A temperature camera of 0.42 kg tilts by hand on this part, 20° forward and back about a level M4 bolt. Take the bolt's axis as datum. The fork below has a slot 10 mm wide between two 4 mm cheeks. The cheeks are 13.8 long and end 6 above the datum; the slot's floor is 9 below. Behind the cheeks the fork's base lies 4 below. A lever on the bolt squeezes the cheeks to hold the tilt. The camera's base is 13 above the datum. Its 1/4-20 tripod socket, 5.5 deep, lies 16 behind, and a hole for a 3 mm heading pin lies 14 ahead of that socket. A person may knock the camera with 50 N sideways, 65 above the datum. It is wiped with disinfectant, and 20 are needed a year.

The tongue's thickness decides how well the clamp holds, so the part is milled from 6061-T6 bar. At 9.94 mm in a 10 mm slot, the cheeks close by only 0.06 mm before they grip.

The tongue is 16 mm long and ends 6 mm below the bolt. At 20° its corner reaches 6 cos 20° + 8 sin 20° = 8.4 mm down, clear of the floor at 9 mm.

The head is 5 mm thick, so its underside lies 8 mm above the bolt and meets the cheeks' corners at 20°. The tilt stops need no other part. The head runs 24 mm back, to carry the tripod screw in a 6.6 mm hole. The pin is pressed into a 2.97 mm hole ahead of it, so the screw can't let the camera turn.

The knock gives 50 × 65 = 3.3 N m at the bolt's hole, where 11.8 mm of tongue is left: about 17 MPa.

CAD program (FreeCAD, mm):

```python
"""Knuckle. z = 0 is the camera's base, 13 above the bolt's axis; y = 0 is over the bolt, and the front is -y."""

import FreeCAD as App
import Part
from FreeCAD import Vector

CLEAR = {3: 3.4, 4: 4.5, 5: 5.5, 6: 6.6, 8: 9, 10: 11}
THERMAL_Y = -201
THERMAL_Z = 1072
THERMAL_SOCKET = 9
PAN_PIN_D = 3
PAN_PIN_L = 8
PAN_PIN_OUT = 3
PAN_PIN_PRESS = 0.03
TILT_Y = -208
TILT_Z = 1059
TILT_HOLE_D = 4.2
KNUCKLE_L, KNUCKLE_W, KNUCKLE_HEAD, KNUCKLE_NOSE, KNUCKLE_TAIL, KNUCKLE_PLAY = 16, 10, 5, 6, 24, 0.06
KNUCKLE_SCREW_Y, AIM_PIN_AHEAD = THERMAL_Y + THERMAL_SOCKET - TILT_Y, 14  # a pin ahead of the tripod screw sets the heading
FORK_CHEEK = 4
FORK_W = KNUCKLE_W + 2 * FORK_CHEEK

drop = THERMAL_Z - TILT_Z
head = Part.makeBox(FORK_W, KNUCKLE_L / 2 + KNUCKLE_TAIL, KNUCKLE_HEAD,
                    Vector(-FORK_W / 2, -KNUCKLE_L / 2, -KNUCKLE_HEAD))
tongue_w = KNUCKLE_W - KNUCKLE_PLAY
tongue_h = drop + KNUCKLE_NOSE
tongue = Part.makeBox(tongue_w, KNUCKLE_L, tongue_h, Vector(-tongue_w / 2, -KNUCKLE_L / 2, -tongue_h))
knuckle = head.fuse(tongue).removeSplitter()

tilt_hole = Part.makeCylinder(TILT_HOLE_D / 2, FORK_W, Vector(-FORK_W / 2, 0, -drop), Vector(1, 0, 0))
screw_hole = Part.makeCylinder(CLEAR[6] / 2, KNUCKLE_HEAD + 2, Vector(0, KNUCKLE_SCREW_Y, -KNUCKLE_HEAD - 1))
pin_depth = PAN_PIN_L - PAN_PIN_OUT
pin_hole = Part.makeCylinder((PAN_PIN_D - PAN_PIN_PRESS) / 2, pin_depth,
                             Vector(0, KNUCKLE_SCREW_Y - AIM_PIN_AHEAD, -pin_depth))
knuckle = knuckle.cut(tilt_hole).cut(screw_hole).cut(pin_hole)

result = knuckle
Part.show(result)
```
